A wheel fork swings on two M6 bolts, and this part gives each bolt its thread in the fork's 4 mm steel leg, through a 10 mm hole. Measured inward from the leg's outer face, the bolt reaches 6 mm deep and a toothed belt runs 8.5 mm deep, straight past the hole. Outside, the bolt clamps a 14 mm bearing sleeve, which must bear on the leg itself. A bump puts about 390 N across each pivot. The robot works in dusty indoor ranges, and 800 pieces are needed a year.

A 4 mm leg alone holds too little M6 thread, and a standard nut would stand 5 mm proud, into the belt. This turned nut puts most of its thread inside the leg instead.

Its 9.9 mm shank fits the 10 mm hole and is 3.7 mm long. It therefore ends 0.3 mm below the outer face, and the sleeve clamps against the leg, not the nut. The 15 mm head is only 2 mm thick and leaves 2.5 mm to the belt. Together they give 5.7 mm of thread, close to one diameter, and the bolt ends flush with the head.

Mild steel welds readily to the fork; two tacks on the head's rim stop it turning. The bolt pulls the head against the leg, so the tacks do not carry the clamping force. The shape is turned, tapped and parted off in one chucking.

The model, in build123d:

```python
"""Pivot nut. Welded into the fork's leg from inside; it gives the pivot bolt nearly one diameter of thread.
z = 0 is the leg's inner face, and z points outward through the leg, whose outer face lies at z = 4."""

from build123d import *

PIVOT_BOLT = 6
PIVOT_NUT_D, PIVOT_NUT_PLAY, PIVOT_NUT_L, PIVOT_NUT_HEAD, PIVOT_NUT_T = 10, 0.1, 3.7, 15, 2  # its flat head clears the belt
LEAD_IN = 0.5
UP = (Align.CENTER, Align.CENTER, Align.MIN)
DOWN = (Align.CENTER, Align.CENTER, Align.MAX)

with BuildPart() as nut:
    Cylinder(PIVOT_NUT_HEAD / 2, PIVOT_NUT_T, align=DOWN)
    Cylinder((PIVOT_NUT_D - PIVOT_NUT_PLAY) / 2, PIVOT_NUT_L, align=UP)
    chamfer(nut.edges().sort_by(Axis.Z)[-1], LEAD_IN)
    Hole(PIVOT_BOLT / 2)  # tapped

result = nut.part
```
